Each end of a hanging drawer handle turns in an eye that is anchored through the drawer's front. Sizes in mm.
- Handle end: a neck 5.2 in diameter and 5.75 long, between a 7.4 bead and a 6.8 shoulder. The handle is one piece, so the eye has to get over the bead and then hold it.
- Drawer front: cedar, 20 thick, with a 5.2 hole.
- Outside it lies a plate 1.21 thick with a slot 4.4 wide and 4.2 high.
- Inside it lies a steel washer 2 thick, 24 across, with an 8.4 hole.
- Motion: the handle swings freely from hanging to level.
- Load: 100 N straight out of the front.
- Forming dies don't pay.
- Quantity: 1,200 a year.

Getting over a 7.4 mm bead and then holding it means closing the eye in place. I fold a strip of S355 steel, 4 x 1.52 mm, round a mandrel to 7.6 mm inside, slip it over the bead and squeeze it to 6.2 mm. The neck keeps 1 mm of play, and the bead can't pass.

The two legs lie 0.1 mm apart, 4 x 3.14 mm together, and just pass the 5.2 mm hole. Above and below they flare at 45 degrees and seat on the plate's slot. Inside, each leg is bent outward over the washer and ends 9.8 mm from the axis, within the washer's edge. Bends are 2.3 mm inside, about 1.5 thicknesses, so that the steel doesn't crack.

Each leg takes 50 N, 3.4 mm from the washer's hole edge: 170 N mm over 1.54 mm³ is 110 MPa. The ring is weaker. At its outermost point each half carries 50 N, up to 4.2 mm from the line of the washer's hole edge: 210 N mm over 1.54 mm³ is 136 MPa, and the tight curve raises that to about 157 MPa on the inside. At 355 MPa I estimate that it yields at about 225 N. The sum leaves out what the squeezing does to the steel, so it has to be tested.

The part in OpenSCAD (millimetres):

```openscad
// Eye pin. Strip folded round the bail's neck. Its legs pass the front and are bent back on a washer.

$fn = 96;

BOARD = 20;
SHEET = 1.21;
EYE = 6.2;  // 16 gauge, for a pull of 200 N on the bail
EYE_WIDE = 4;
EYE_STRIP = 1.52;
EYE_BEND = 2.3;
EYE_SLOT = [4.4, 4.2];
EYE_SPLIT = 0.1;
CLINCH = 9;
EYE_OPEN = 7.6;  // as formed: it passes the bead, and is then squeezed shut on the neck
WASHER_THICK = 2;
STAND = SHEET + (EYE / 2 + EYE_STRIP) * sqrt(2) - EYE_SLOT[1] / 2;  // the eye's flare bears on the backplate
EYE_R = (EYE + EYE_STRIP) / 2;
EYE_LEG = (EYE_SPLIT + EYE_STRIP) / 2;
EYE_KNEE = STAND + BOARD + WASHER_THICK + EYE_STRIP / 2;
OPEN_R = (EYE_OPEN + EYE_STRIP) / 2;
OPEN_Y = (EYE_R - OPEN_R) * sqrt(2);  // the open eye stands further out on the same flare
EYE_BLANK = EYE_KNEE + CLINCH - (2 - PI / 2) * (EYE_BEND + EYE_STRIP / 2) - (OPEN_R - EYE_R) * (1 + 3 * PI / 4);
clinched = true;

y = clinched ? 0 : OPEN_Y;
r = clinched ? EYE_R : OPEN_R;

// bend radius at the strip's middle, and the centres of the upper leg's bends
bend = EYE_BEND + EYE_STRIP / 2;
throat = [EYE_R * sqrt(2) - EYE_LEG + bend * tan(22.5), EYE_LEG + bend];
knee = [EYE_KNEE - bend, EYE_LEG + bend];

function arc(centre, radius, from, to) =
    let (n = ceil($fn * abs(to - from) / 360))
    [for (i = [0:n]) let (a = from + (to - from) * i / n) centre + radius * [cos(a), sin(a)]];

function reverse(points) = [for (i = [len(points) - 1:-1:0]) points[i]];

function flip(points) = [for (p = points) [p[0], -p[1]]];

// One face of the upper leg, d out from the strip's middle, from the throat to the tip.
function side(d) = concat(
    arc(throat, bend - d, 225, 270),
    clinched
        ? concat(arc(knee, bend - d, 270, 360), [[EYE_KNEE - d, EYE_LEG + CLINCH]])
        : [[EYE_BLANK, EYE_LEG + d]]
);

// One face of the whole strip: along the lower leg, round the ring, along the upper leg.
function face(d) = concat(
    reverse(flip(side(d))),
    arc([y, 0], r + d, 315, 45),
    side(d)
);

module pin() {
    outer = face(EYE_STRIP / 2);
    inner = face(-EYE_STRIP / 2);
    rotate([90, 0, 90])
        linear_extrude(height = EYE_WIDE, center = true)
            polygon(concat(outer, reverse(inner)));
}

pin();
```
